In a die sprayer's head, a post joins the valve unit below to two side plates above and hides the hoses between. Datum: the post's foot, on its centre line; x forward.

- Side plates: inner faces at y = ±50, each with 6.6 mm holes at x = ±16, z = 96 and 209, for M6 screws from outside.
- Foot: welded to a flange plate 4 mm thick, which is open inside the post and closed below by the valve unit.
- Hoses inside: three of 22 mm at (-12, ±28) and (0, 0), two of 14 mm at (16.5, ±35), and two 6 mm tubes that leave at the back at z = 45.
- A plastic hose guide plugs the top, 16 mm deep, held by four M4 screws.
- Load: 160 N m at the lower screws.
- Agent must drain out.
- 300 a year.

The hoses set the section, not the load. I take stainless box section with a 3 mm wall, sawn to length. It is 60 x 100 mm, a stock size, which 62 x 100 mm isn't, and the 54 mm inside clears the hoses, which reach from x = -23 to 23.5. I ask the designers of the neighbours for an opening 54 mm wide in the flange plate too, and for a hose guide 60 mm wide on top of the post and 53.4 mm inside it. The post's 100 mm width fits straight between the side plates. Inside, 94 mm leaves room for nuts 4 mm high behind the wall, with 1 mm to the outer hoses.

The screws can't be held from inside once the hoses are in, so the side walls have eight 8.7 mm holes for pressed-in M6 nuts. A 3 mm wall is too thin for good threads.

The length is 248 mm. The guide's plug then ends at z = 232, above the upper nuts at 209. It is held through four 4.5 mm holes.

The small tubes leave through a 20 mm hole, large enough for a rubber grommet. A 5 mm hole near the foot wouldn't drain the post fully by itself: its lower edge lies 4.5 mm above the foot, and the flange plate's opening is 4 mm deep, so 8.5 mm of agent would stay inside. So I ask the flange plate's designer for a 5 mm slot, cut right through from its opening to its front edge before the post is welded on, and the weld stays open above it. The hole serves as an overflow, should dried agent clog the slot. At 160 N m the stress stays below 10 MPa.

The model, in CadQuery:

```python
"""Column."""

import cadquery as cq

CLEAR = {3: 3.4, 4: 4.5, 5: 5.5, 6: 6.6, 8: 9, 10: 11, 12: 13.5}  # clearance holes, ISO 273
CLINCH_HOLE = {4: 5.4, 5: 6.4, 6: 8.7}
HEAD_OUT, HEAD_DROP = 70, 368  # from the arm's pivot between the side plates: forward to the post's centre line, down to the valve unit's underside
MAN_T = 25
GASKET_GAP = 0.85
LID_Z, LID_T = MAN_T + GASKET_GAP, 25
ATOM_Z, ATOM_H = LID_Z + LID_T, 51
PLATE_Z, PLATE_T = ATOM_Z + ATOM_H, 26
FLANGE_Z = PLATE_Z + PLATE_T
FLANGE_T = 4
COLUMN_Z, COLUMN_H, COLUMN_X, COLUMN_Y, COLUMN_WALL, COLUMN_R = FLANGE_Z + FLANGE_T, 248, 60, 100, 3, 4  # stock box section, 60 x 100 x 3
CHEEK_SCREWS = [(HEAD_OUT + a * 16, z) for a in (-1, 1) for z in (-140, -27)]
GUIDE_SCREW = 8
GUIDE_SCREW_X = 4
PILOT_HOLE_D = 20
PILOT_HOLE_Z = 45
COLUMN_DRAIN_D, COLUMN_DRAIN_Z = 5, 7


def cheek_holes():
    return [(x - HEAD_OUT, z + HEAD_DROP - COLUMN_Z) for x, z in CHEEK_SCREWS]


def make_column():
    bore = (
        cq.Workplane("XY")
        .rect(COLUMN_X - 2 * COLUMN_WALL, COLUMN_Y - 2 * COLUMN_WALL)
        .extrude(COLUMN_H)
        .edges("|Z")
        .fillet(COLUMN_R - COLUMN_WALL)
    )
    column = (
        cq.Workplane("XY")
        .rect(COLUMN_X, COLUMN_Y)
        .extrude(COLUMN_H)
        .edges("|Z")
        .fillet(COLUMN_R)
        .cut(bore)
    )

    column = (
        column.copyWorkplane(cq.Workplane("XZ"))
        .pushPoints(cheek_holes())
        .circle(CLINCH_HOLE[6] / 2)
        .cutThruAll()
    )

    # guide screws, one in each side
    column = (
        column.copyWorkplane(cq.Workplane("XZ"))
        .pushPoints([(GUIDE_SCREW_X, COLUMN_H - GUIDE_SCREW)])
        .circle(CLEAR[4] / 2)
        .cutThruAll()
        .copyWorkplane(cq.Workplane("YZ"))
        .pushPoints([(0, COLUMN_H - GUIDE_SCREW)])
        .circle(CLEAR[4] / 2)
        .cutThruAll()
    )

    # the pilot tubes leave here
    column = (
        column.copyWorkplane(cq.Workplane("YZ", origin=(-COLUMN_X / 2, 0, PILOT_HOLE_Z)))
        .circle(PILOT_HOLE_D / 2)
        .cutBlind(COLUMN_WALL)
    )

    # overflow: the post drains through a slot in the flange plate
    column = (
        column.copyWorkplane(cq.Workplane("XZ", origin=(0, -COLUMN_Y / 2, COLUMN_DRAIN_Z)))
        .circle(COLUMN_DRAIN_D / 2)
        .cutBlind(-COLUMN_WALL)
    )
    return column


result = make_column()
```
